Design the shaft that swings a robot goalkeeper's figure. The ball's blow reaches it as bending, the motor's effort as torque.

Positions along the axis, in mm from the rear bearing's rear face toward the figure:
- Two 6205 bearings, bore 25, at 0 to 15 and 60 to 75, with a spacer between their inner rings. The rings must be clamped together.
- M25 × 1.5 locknut, 10.5 high, behind the rear bearing.
- Seal lip for a 30 diameter, between 76 and 83.
- Figure's hub: bore 25, from 106 to 142, key 8 × 7 × 28.
- Stop arm, 20 thick, its front face at −17, then a coupling hub 19 long. Both have a 20 bore and share one key, 6 × 6 × 36.
- Bending 314 N m at the hub; torque 60 N m, reversing.
- At either end of the swing the stop arm meets a shock absorber, 42 off the axis, which takes up to 59 J in a stroke of 15.
- 200 a year.

Bending governs. At the root of the hub's 25 mm seat, 314 N m gives 32 × 314,000 / (π × 25³) = 205 MPa; the keyway raises this to a nominal 250 MPa or so. Pre-hardened 42CrMo4 has ample reserve for this nominal stress, though not for a sharp corner (see below), and needs no heat treatment after turning. In the 20 mm tail, less its keyway, the motor's 60 N m makes only about 42 MPa of shear. A shock absorber at its full rating asks more: 59 J / 15 mm = 3.9 kN on average, or 165 N m, makes about 116 MPa. With some 50 MPa of bending from the same push, that is equivalent to about 210 MPa, still less than at the hub.

The corners at 75 and 106 both carry the full bending at every hard shot, so a crack could start there if they were sharp. Each has a 0.4 mm radius, which clears the bearing's 1 mm corner and the 0.5 mm chamfer of the hub's bore. The peak is about 2.4 × 205 = 490 MPa, and the steel yields at 650 MPa or more. Against cracks, so small a radius counts as a factor of about 2.0: each shot takes the stress from nothing to 410 MPa and back, which is 205 MPa either side of a mean of 205. With 900 MPa of tensile strength and an endurance of some 330 MPa as turned, the steel bears 330 × (1 − 205 / 900) = 255 MPa either side.

A 30 mm collar from 75 to 106 does three things: the front bearing stops against it, the seal runs on it, and the hub seats on its far end. Bearings and spacer go on from the tail, and the locknut clamps them against the collar.

The bearing seats are ground 0.01 mm over size. Between them the shaft drops to 24.6 mm, so the front bearing slides freely there. A 22.6 mm neck leaves a shoulder for the stop arm. Centre holes at both ends serve the grinding.

The model, in FreeCAD:

```python
"""Output shaft."""

import math
import FreeCAD as App
import Part
from FreeCAD import Vector

BEARING_BORE = 25
BEARING_W = 15
BEARING_SPAN = 60
SLIP, GRIP, LEAD_IN = 0.03, 0.01, 0.5  # play of a pilot, interference of a bearing seat, chamfers
COLLAR_D, COLLAR_Z, HUB_Z, NOSE_Z = 30, BEARING_SPAN + BEARING_W, 106, 141  # output shaft
CORNER_R = 0.4  # at both ends of the collar, against cracks
WAIST_D = 24.6
RELIEF_D = 22.6
RELIEF_Z = (-2, 1)
THREAD_Z = -13.5
NECK_D, TAIL_D, ARM_Z, TAIL_Z, CENTRE_HOLE = 22.6, 20, -17, -57, 3
HUB_KEY, TAIL_KEY = (8, 7, 28, 4), (6, 6, 36, 3.5)  # DIN 6885 A: width, height, length, depth in the shaft
HUB_KEY_Z, TAIL_KEY_Z = 124, -37


def tan(angle):
    return math.tan(math.radians(angle))


def turned(*profile):
    """A half section of (diameter, z) corners, to be revolved about z."""
    points = [Vector(d / 2, 0, z) for d, z in profile]
    return Part.Face(Part.makePolygon(points + points[:1]))


c, seat, nose, tail, centre = LEAD_IN, BEARING_BORE + GRIP, BEARING_BORE - SLIP, TAIL_D - SLIP, 2 * CENTRE_HOLE * tan(30)
section = turned((0, TAIL_Z + CENTRE_HOLE), (centre, TAIL_Z), (tail - 2 * c, TAIL_Z), (tail, TAIL_Z + c), (tail, ARM_Z), (NECK_D, ARM_Z), (NECK_D, THREAD_Z),
                 (BEARING_BORE, THREAD_Z + 1.2), (BEARING_BORE, RELIEF_Z[0]), (RELIEF_D, RELIEF_Z[0]), (RELIEF_D, RELIEF_Z[1]),  # M25 x 1.5 for the locknut
                 (seat, RELIEF_Z[1]), (seat, BEARING_W), (WAIST_D, BEARING_W + 1), (WAIST_D, BEARING_SPAN - 1), (seat, BEARING_SPAN), (seat, COLLAR_Z),
                 (COLLAR_D, COLLAR_Z), (COLLAR_D, HUB_Z - 2), (COLLAR_D - 2 * c, HUB_Z), (nose, HUB_Z), (nose, NOSE_Z - c), (nose - 2 * c, NOSE_Z),
                 (centre, NOSE_Z), (0, NOSE_Z - CENTRE_HOLE))
shaft = section.revolve(Vector(0, 0, 0), Vector(0, 0, 1), 360)

corners = [e for e in shaft.Edges
           if isinstance(e.Curve, Part.Circle) and abs(e.Curve.Radius - BEARING_BORE / 2) < 0.1
           and min(abs(e.Curve.Center.z - z) for z in (COLLAR_Z, HUB_Z)) < 1e-4]
shaft = shaft.makeFillet(CORNER_R, corners)

for (width, _, length, deep), z, diameter in ((HUB_KEY, HUB_KEY_Z, BEARING_BORE), (TAIL_KEY, TAIL_KEY_Z, TAIL_D)):
    r, y = width / 2, diameter / 2 - deep
    low, high = z - length / 2 + r, z + length / 2 - r
    a, b = Vector(-r, y, low), Vector(-r, y, high)
    d, e = Vector(r, y, high), Vector(r, y, low)
    slot = Part.Wire([
        Part.LineSegment(a, b).toShape(),
        Part.Arc(b, Vector(0, y, high + r), d).toShape(),
        Part.LineSegment(d, e).toShape(),
        Part.Arc(e, Vector(0, y, low - r), a).toShape(),
    ])
    shaft = shaft.cut(Part.Face(slot).extrude(Vector(0, 2 * deep, 0)))

result = shaft
Part.show(result)
```
